Each carbon-fibre blade of a folding drone propeller swings on a 6 mm shoulder screw, and at full speed it pulls outward with 2.2 kN. Between screw and blade goes a liner, 6,000 a year, in a root that is 4.4 mm thick, reaches 15 mm from the pivot to its end and to each side, with corners of 12 mm radius, and may be drilled up to 14 mm; nylon washers of 20 mm diameter lie on both faces of the root and must grip it, so that the blade doesn't swing loosely.

Straight on a 6 mm screw, the carbon would bear 2,200 / (6 x 4.4) = 83 MPa on an edge that is also rubbed at each folding. With a bush 12 mm across and 4 mm long, this falls to 2,200 / (12 x 4) = 46 MPa, and 9 mm of blade is left around the hole.

The bush itself bears 2,200 / (6 x 4) = 92 MPa from the screw. That is easy for 7075-T6, which is also light at the rotor. Left bare, though, it corrodes against wet carbon, so the bush is anodised and sealed, 10 µm thick, after it is parted off. This takes only about 0.01 mm off the bore, which still clears the screw.

Its length is what makes the washers work. At 4.0 mm it is 0.4 mm shorter than the root, so the washers press on the blade and not on the bush. The 6.1 mm bore turns freely on the shank.

Before anodising, a plain ring needs no more than drilling and parting off from drawn 12 mm bar, which gives the outside diameter without a cut.

CAD program (CadQuery, mm):

```python
"""Blade bush."""

import cadquery as cq

ROOT_T = 4.4
BLADE_BUSH = (6.1, 12, ROOT_T - 0.4)  # bore, outside and length before anodising


def make_ring(bore, outside, width):
    """A washer, a bush, a ferrule or one ring of a bearing."""
    return cq.Workplane("XY").circle(outside / 2).circle(bore / 2).extrude(width)


result = make_ring(*BLADE_BUSH)
```
